Rear half of a plug-in operator panel for a motor drive.
- Job: close the panel, hold its circuit board against the front half, and give the panel a flat back to sit on.
- Datum: centre of the back face; y up, z forwards, mm.
- Front half: rim at z 9.2, outline 85 × 131 with 2 mm corners. It has screw bosses, ending at z 9, for 2.2 × 9.5 tapping screws at (±12.5, −41) and (±30, 52).
- Board: 78 × 124 × 1.6, back face at z 7.4, pierced for the same screws.
- A cable plug enters from behind at (0, 4) and needs 26 × 10.
- The panel slides into a pocket 85.4 wide with a flat floor at z 0; nothing may stand out behind. Four spring catches in the pocket's sides hold the panel: they reach through notches in the front half and hook over this part's outer rim at z 9, at (±42.5, ±36).
- Key presses of a few newtons; flame-retardant; 20,000 a year.

One set of screws can do both jobs. Four hollow posts rise from the back to z 7.4 and clamp the board between themselves and the front half's bosses, so the board needs no fixings of its own. The rims of the two halves stay 0.2 mm apart, so the screws' pull goes through the board. A finger on a key then pushes on supported board.

The posts are open behind, with a 5 mm bore and a 1.5 mm seat at the far end. The screw head sits about 4 mm inside, which keeps the back flat on the pocket's floor. After the seat and the board, 6.4 mm of the 9.5 mm screw is left to bite in the front half.

Walls and floor are 2 mm flame-retardant PC-ABS, leaving 5.4 mm behind the board for its components. The sides taper by 1° towards the back and end in a 1 mm radius. That frees the part from the mould and also leads the panel into its pocket. With no undercuts, a plain two-plate injection mould is enough.

CAD program (FreeCAD, mm):

```python
"""Keypad back."""

from math import radians, tan

import FreeCAD as App
import Part
from FreeCAD import Vector


def both(x, *ys):
    """Places left and right of the centre line."""
    return [(side * x, y) for y in ys for side in (-1, 1)]


WELL_WALL = 1.8
BOARD_T = 1.6
PAD_W = 85
PAD_H = 131
PAD_R = 2
PAD_SPLIT = 9
PAD_WALL = 2
PAD_SCREWS, PAD_SEAT, SOCKET_Y = both(12.5, -41) + both(30, 52), 1.5, 4


def outline(w, h, r, z, y=0):
    """Rectangle with round corners, centred on x = 0."""
    a, b = w / 2, h / 2
    up = Vector(0, 0, 1)
    return Part.Wire([
        Part.makeLine(Vector(a, y - b + r, z), Vector(a, y + b - r, z)),
        Part.makeCircle(r, Vector(a - r, y + b - r, z), up, 0, 90),
        Part.makeLine(Vector(a - r, y + b, z), Vector(-a + r, y + b, z)),
        Part.makeCircle(r, Vector(-a + r, y + b - r, z), up, 90, 180),
        Part.makeLine(Vector(-a, y + b - r, z), Vector(-a, y - b + r, z)),
        Part.makeCircle(r, Vector(-a + r, y - b + r, z), up, 180, 270),
        Part.makeLine(Vector(-a + r, y - b, z), Vector(a - r, y - b, z)),
        Part.makeCircle(r, Vector(a - r, y - b + r, z), up, 270, 360),
    ])


def tray(w, h, r, top, bottom, draft, edge_r):
    """Block that narrows from top to bottom, with a round bottom edge."""
    inset = (top - bottom) * tan(radians(draft))
    block = Part.makeLoft([
        outline(w - 2 * inset, h - 2 * inset, r - inset, bottom),
        outline(w, h, r, top),
    ], True, True)
    edges = [e for e in block.Edges if abs(e.CenterOfMass.z - bottom) < 1e-3]
    return block.makeFillet(edge_r, edges)


def wells(body, places, mouth, end, hole, floor, d):
    """Hollow posts, open at the bottom, with a screw hole in the floor at the top."""
    slope = tan(radians(1))
    height = end - mouth
    depth = height - floor
    bore = d / 2 + height * slope
    post = bore + WELL_WALL
    points = [Vector(x, y, mouth) for x, y in places]
    posts = [Part.makeCone(post, post - height * slope, height, p) for p in points]
    bores = [Part.makeCone(bore, bore - depth * slope, depth, p) for p in points]
    holes = [Part.makeCylinder(hole / 2, height, p) for p in points]
    body = body.fuse(posts).removeSplitter()
    return body.cut(bores).cut(holes)


back = tray(PAD_W, PAD_H, PAD_R, PAD_SPLIT, 0, 1, 1)
back = back.cut(tray(PAD_W - 2 * PAD_WALL, PAD_H - 2 * PAD_WALL, 1, PAD_SPLIT, PAD_WALL, 1, 0.6))
back = wells(back, PAD_SCREWS, 0, PAD_SPLIT - BOARD_T, 2.6, PAD_SEAT, 5)
socket = Part.Face(outline(26, 10, 1, 0, SOCKET_Y)).extrude(Vector(0, 0, PAD_WALL))
back = back.cut(socket).removeSplitter()

result = back
Part.show(result)
```
